- Front cap of an oil-filled underwater thruster pod, 51 mm across; sea water, 300 m. 1,000 a year.
- Datum: front tip, z aft along the shaft; angles from the cable side.
- Ring behind: 43 mm bore from z 19 to 26, seated at z 26; 48.5 mm outside at z 19. Its M2.5 screws, at radius 17 and 88, 120, 240 and 272°, enter 5 mm. A 2.5 mm dowel at radius 17, 256°, enters 4 mm.
- Rolling diaphragm, centred 7.2 mm from the shaft at 180°: runs in a 20 mm bore; rim 23.6 × 1.5 mm, to be squeezed 20% at z 26. Its piston comes forward to z 7.6; a 13.3 mm spring seat rests at z 5.8. Sea in front; oil behind, up to 0.6 bar higher.
- 8 mm cable with an 8.8 mm ferrule leaves radially at z 13.9, 0°. Two connectors, 13.5 × 5.5 mm, stand at radius 13.6, 50° and 310°, feet at z 22.5. All are potted in resin.

The cap must hold a moving diaphragm and a potted cable side by side, with the sea reaching only the first. I turn it from 6061-T6 bar, mill the chambers and anodise it.

Outside it is a 25 mm radius sphere, which meets the ring's 48.5 mm edge at z 19. The spigot behind carries two O-ring grooves, 1.15 mm deep for 1.5 mm cord, which gives 23% squeeze.

The diaphragm's chamber is 20 mm across, with a rim recess 1.2 mm deep, so the 1.5 mm rim is squeezed by 0.3 mm. A 3.4 mm vent and four 2 mm holes let the sea in, and let the chamber be rinsed.

The resin pocket is an 11 mm wide slot that curves round the chamber. It leaves 2.9 mm of wall beside the bore and reaches both connectors. The cable port is 9.2 mm, so the crimped ferrule passes with 0.4 mm to spare.

The part in build123d (millimetres):

```python
"""Nose dome."""

import math
from build123d import *

ring_at = 19
pod_d = 51
edge, lead = 0.2, 0.4  # broken edge, lead-in
pilot_play = 0.04
groove_w = 2
groove_depth = 1.15
groove_starts = (0.8, 3.7)
nose_r = 25
dome_rim_r = math.sqrt(nose_r**2 - (nose_r - ring_at) ** 2)
port_d, port_at = 9.2, 13.9
dome_pilot_d, dome_len = 43, 26
dome_screw_r, dome_screw_angles, dome_tap_depth, dome_drill_depth = 17, (88, 120, 240, 272), 6, 7.5
dowel_d = 2.5
dowel_len = 8
dowel_angle = 256
chamber_x, chamber_d, chamber_at, chamber_corner = -7.2, 20, 7.6, 1.5  # off the axis, to let the cable by
spring_seat_at, spring_pocket_d = 5.8, 13.5
vent_d, rinse_d, rinse_r, rinse_holes = 3.4, 2, 3.6, 4  # a depth gauge in the vent reads the oil level; fresh water put in there leaves by the other holes
rim_recess_d = 24
rim_recess = 1.2
port_floor_r = 9
pocket_r, pocket_w, pocket_span, pocket_at = 18.4, 11, 78, 11
BASE = (Align.CENTER, Align.CENTER, Align.MIN)
TOP = (Align.CENTER, Align.CENTER, Align.MAX)


def section(points):
    """A half section through (radius, z) points; a third number is the radius of the anticlockwise arc that leads to that point."""
    with BuildSketch(Plane.XZ) as sketch:
        with BuildLine():
            for a, b in zip(points, points[1:] + points[:1]):
                if len(b) == 3:
                    RadiusArc(a[:2], b[:2], -b[2])
                else:
                    Line(a[:2], b[:2])
        make_face()
    return sketch.sketch


def band(z, width, d1, d2):
    """The section of a groove or plain ring between two diameters."""
    return section([(d1 / 2, z), (d2 / 2, z), (d2 / 2, z + width), (d1 / 2, z + width)])


def polar(r, angle, z=0):
    return Rot(0, 0, angle) * Pos(r, 0, z)


def radial(r, angle=0, z=0):
    """A place at radius r whose own z points away from the shaft."""
    return polar(r, angle, z) * Rot(0, 90, 0)


def drilled(d, depth):
    """The section of a drilled hole that goes down from z = 0, with its 118 degree point."""
    return section([(0, 0), (0, -depth - 0.3 * d), (d / 2, -depth), (d / 2, 0)])


def tapped_hole(d, pitch, tap_depth, drill_depth):
    with BuildPart() as hole:
        revolve(drilled(d - pitch, drill_depth), Axis.Z)
        Cylinder(d / 2, tap_depth, align=TOP)
    return hole.part


def oring_grooves(z, pilot_d):
    """Grooves are (z, width, bottom diameter)."""
    return [(z + start, groove_w, pilot_d - 2 * groove_depth) for start in groove_starts]


dome_outside = [
    (0, 0), (math.sqrt(nose_r**2 - (nose_r - ring_at + edge) ** 2), ring_at - edge, nose_r), (dome_rim_r - edge, ring_at),
    ((dome_pilot_d - pilot_play) / 2, ring_at), ((dome_pilot_d - pilot_play) / 2, dome_len - lead), (dome_pilot_d / 2 - lead, dome_len)]
dome_grooves = oring_grooves(ring_at, dome_pilot_d)
chamber_outline = [(0, spring_seat_at), (spring_pocket_d / 2, spring_seat_at), (spring_pocket_d / 2, chamber_at), (chamber_d / 2 - chamber_corner, chamber_at),
                   (chamber_d / 2, chamber_at + chamber_corner, chamber_corner), (chamber_d / 2, dome_len - rim_recess),
                   (rim_recess_d / 2, dome_len - rim_recess), (rim_recess_d / 2, dome_len), (0, dome_len)]
rinse_angles = [(k + 0.5) * 360 / rinse_holes for k in range(rinse_holes)]
dowel_place = polar(dome_screw_r, dowel_angle, dome_len - dowel_len / 2)


def cable_pocket(top):
    """The curved pocket, up to the station top, and the port that leads into it."""
    with BuildPart() as pocket:
        with BuildSketch(Plane.XY.offset(pocket_at)):
            SlotArc(Edge.make_circle(pocket_r, Plane((chamber_x, 0, 0)), -pocket_span / 2, pocket_span / 2), pocket_w)
        extrude(amount=top - pocket_at)
        with Locations(radial(port_floor_r, z=port_at)):
            Cylinder(port_d / 2, nose_r, align=BASE)
    return pocket.part


with BuildPart() as dome:
    revolve(section(dome_outside + [(0, dome_len)]), Axis.Z)
    for z, width, d in dome_grooves:
        revolve(band(z, width, d, pod_d), Axis.Z, mode=Mode.SUBTRACT)
    with Locations((chamber_x, 0, 0)):  # compensator chamber, and its holes to the sea
        add(revolve(section(chamber_outline), Axis.Z, mode=Mode.PRIVATE), mode=Mode.SUBTRACT)
        Cylinder(vent_d / 2, chamber_at, align=BASE, mode=Mode.SUBTRACT)
        with Locations([polar(rinse_r, a) for a in rinse_angles]):
            Cylinder(rinse_d / 2, chamber_at, align=BASE, mode=Mode.SUBTRACT)
    add(cable_pocket(dome_len), mode=Mode.SUBTRACT)
    with Locations(dowel_place):
        Cylinder(dowel_d / 2, dowel_len, align=BASE, mode=Mode.SUBTRACT)
    with Locations([polar(dome_screw_r, a, dome_len) for a in dome_screw_angles]):
        add(tapped_hole(2.5, 0.45, dome_tap_depth, dome_drill_depth), mode=Mode.SUBTRACT)

result = dome.part
```
